- Closes the outer end of an inflated fabric arm on a drone.
- Datum: the end of the sleeve, which has a 50 mm bore. The finished arm ends 4 mm beyond it.
- The part is sewn into the sleeve.
- An air bladder presses on its inner side at 200 kPa, with relief at 230 kPa. Slack, the bladder's end is 44.5 mm across, and it swells to whatever holds it.
- The end takes bumps against rocks and boats, and is often wet. It must fold with the empty arm.
- Needed: 600 each year.

At relief pressure the end sees 0.23 × π × 25² = 452 N. Spread round a 157 mm rim, that is 2.9 N/mm on the stitches. A flat disc would give them no overlap, so the part is a shallow cup.

It is coated polyester cloth, 0.5 mm thick, drawn over a round pad. Cloth folds with the arm and takes knocks that would crack a rigid cap.

The cup is 50 mm across and 12 mm deep. Its straight skirt runs 8 mm into the sleeve, which is the sewing band. The flat blank is about 70 mm across, so its 220 mm edge must come in to 156 mm, further than woven cloth will draw. The 64 mm left over is laid in twelve small pleats round the skirt, 5.3 mm in each, and sewn down flat; the program leaves them out. A 4 mm rounded edge makes up the length beyond the sleeve and leaves no sharp corner to chafe the bladder.

CAD program (CadQuery, mm):

```python
"""Tip disc. z = 0 is the skirt's open edge, 8 mm inside the sleeve's end; z points out of the arm."""

import cadquery as cq

TUBE_R = 25.5
CLOTH = 0.5
BORE_R = TUBE_R - CLOTH
TIP_EDGE, TIP_DEPTH = 4, 12


def rounded_end(radius, depth, edge):
    """A drum on z = 0 whose top edge is rounded."""
    return cq.Workplane("XY").circle(radius).extrude(depth).faces(">Z").edges().fillet(edge)


# its rim is sewn into the sleeve
disc = rounded_end(BORE_R, TIP_DEPTH, TIP_EDGE).cut(
    rounded_end(BORE_R - CLOTH, TIP_DEPTH - CLOTH, TIP_EDGE - CLOTH)
)

result = disc
```
